A torch's height slide has to stand above and behind one end of a welding carriage, and this part carries it from the chassis. With x across from the carriage's middle, y along from its mid-length and z up from the plate, the chassis end face is at y = 85 with M5 threads at x = −10 and 16, z = 37 and 52; the slide's back, 56 mm wide about x = 3, is at y = 109 with M4 threads at x = −11 and 17, z = 151.5 and 172.5, and a guide rail crosses the end face up to z = 27.5. The torch hangs 30 N up to 165 mm to the side and 160 mm in front of the slide's back, spatter is about, and 400 are built a year.

The two faces are parallel but 24 mm apart, so the part is a cranked plate, 10 mm thick and as wide as the slide. It starts at z = 30, clear of the rail, cranks between z = 66 and 100, and ends at z = 181, above the upper slide screws.

The torch bends it forward with 30 × 0.16 = 4.8 N·m. At a row of chassis screws the counterbores leave 37 mm of width, or 37 × 10² / 6 = 617 mm³, so the stress is about 8 MPa. Thickness here serves stiffness and sunk screw heads, not strength.

Bending 10 mm plate of 6061-T6 this tightly risks cracks. The crank is therefore milled from a block lying on edge, with 10 mm radii at the knees. All eight screws enter from the back into counterbores, where a key reaches them with the slide in place.

CAD program (build123d, mm):

```python
"""Riser."""

import math
from build123d import *

CLEAR = {3: 3.4, 4: 4.5, 5: 5.5, 6: 6.6, 10: 10.5}
COUNTERBORE = {3: 6, 4: 8, 5: 9.5}
CHASSIS_L = 170
END_Y = CHASSIS_L / 2
END_HOLE_X, END_HOLE_Z = (-10, 16, 42), (37, 52)
RISER_HOLES = [(x, z) for x in END_HOLE_X[:2] for z in END_HOLE_Z]
SLIDE_W = 56
SLIDE_T = 19
BACK_SCREWS = [(x, y) for x in (-10.5, -31.5) for y in (-14, 14)]
LIFT_X = 3
LIFT_Z = 183
SLIDE_JOINT_Y = 89.5
LIFT_BACK = SLIDE_JOINT_Y + SLIDE_T + 0.5
RISER_T, RISER_Z0, RISER_Z1, RISER_KNEES = 10, 30, 181, (66, 100)
DOWN = (Align.CENTER, Align.CENTER, Align.MAX)
PX = (1, 0, 0)
PY = (0, 1, 0)


def facing(point, normal, x_dir=None):
    """A place whose z axis is the normal."""
    return Location(Plane(origin=point, x_dir=x_dir or (PY if abs(normal[0]) > 0.9 else PX), z_dir=normal))


def hole(d, depth, lead=0):
    Cylinder(d / 2, depth, align=DOWN, mode=Mode.SUBTRACT)
    if lead:
        Cone(d / 2, d / 2 + lead, lead, align=DOWN, mode=Mode.SUBTRACT)


def counterbored(d, depth, sink):
    hole(CLEAR[d], depth)
    hole(COUNTERBORE[d], sink)


def round_corners(sketch, radius, *corners):
    for x, y in corners:
        fillet(sketch.vertices().sort_by_distance((x, y, 0))[0], radius)


low, high = RISER_KNEES
shift = RISER_T * math.tan(math.atan2(LIFT_BACK - END_Y, high - low) / 2)
corners = [(END_Y + RISER_T, low - shift), (LIFT_BACK + RISER_T, high - shift), (LIFT_BACK, high), (END_Y, low)]
with BuildPart() as riser:
    with BuildSketch(Plane.YZ.offset(LIFT_X)) as side:
        Polygon((END_Y, RISER_Z0), (END_Y + RISER_T, RISER_Z0), *corners[:2], (LIFT_BACK + RISER_T, RISER_Z1), (LIFT_BACK, RISER_Z1), *corners[2:], align=None)
        round_corners(side, 10, *corners)
    extrude(amount=SLIDE_W / 2, both=True)
    fillet(riser.edges().filter_by(Axis.Y).group_by(Axis.Z)[-1], 6)
    with Locations(*[facing((x, END_Y + RISER_T, z), PY) for x, z in RISER_HOLES]):
        counterbored(5, RISER_T, 5.5)
    with Locations(*[facing((LIFT_X - y, LIFT_BACK + RISER_T, LIFT_Z + x), PY) for x, y in BACK_SCREWS]):
        counterbored(4, RISER_T, 4.7)

result = riser.part
```
